The foot of a low pedestal under a robot arm, resting on a concrete floor.

- Datum: floor at z = 0, pedestal axis at the centre.
- A steel drum, 350 mm outside with a 4 mm wall, stands on top at z = 8.
- Three upright ribs, 6 mm wide, stand against the drum's outside and reach to radius 195, at 10°, 130° and 250°.
- The pedestal's top plate is 400 mm across, with its underside at z = 80.
- M12 floor anchors hold the pedestal. They are tightened from straight above with the pedestal complete.
- Load: a tilting moment of 560 N m in any direction.
- Everything stays within a 550 mm circle.
- Dry workshop with welding dust; hands touch the edges.
- 600 a year.

Anchors must clear the 400 mm plate above, so they sit on a 436 mm circle. That leaves 18 mm from each anchor's axis to the plate's edge, enough for a socket. Eight anchors share the tilt: about the ring's edge, the worst takes 560,000 / 1395 = 400 N.

The ring is flat, so it is laser cut from 8 mm S235, which welds well to the drum. From drum to anchor is 43 mm. A strip 86 mm wide there sees 400 × 43 / 917 = 19 MPa.

An outside diameter of 470 mm leaves 10 mm of steel beyond the 13.5 mm holes. The 324 mm bore leaves a 9 mm ledge inside the drum, so its wall stands wholly on the ring. The outer edges and the tops of the holes are chamfered 0.5 mm for hands and paint.

CAD program (CadQuery, mm):

```python
"""Pedestal ring."""

import cadquery as cq

EDGE_BREAK = 0.5  # on cut edges that a hand meets
CLEAR = {2: 2.4, 2.5: 2.9, 3: 3.4, 4: 4.5, 5: 5.5, 6: 6.6, 8: 9, 12: 13.5}
FOOT_RING = 470
FOOT_RING_BORE = 324
FOOT_RING_THICKNESS = 8
ANCHOR_CIRCLE = 436
ANCHORS = 8
ANCHOR = 12


ring = (
    cq.Workplane("XY")
    .circle(FOOT_RING / 2)
    .circle(FOOT_RING_BORE / 2)
    .extrude(FOOT_RING_THICKNESS)
    .edges(cq.selectors.RadiusNthSelector(-1))
    .chamfer(EDGE_BREAK)
    .faces(">Z")
    .workplane(origin=(0, 0, FOOT_RING_THICKNESS))
    .polarArray(ANCHOR_CIRCLE / 2, 0, 360, ANCHORS)
    .cskHole(CLEAR[ANCHOR], CLEAR[ANCHOR] + 2 * EDGE_BREAK, 90)
)

result = ring
```
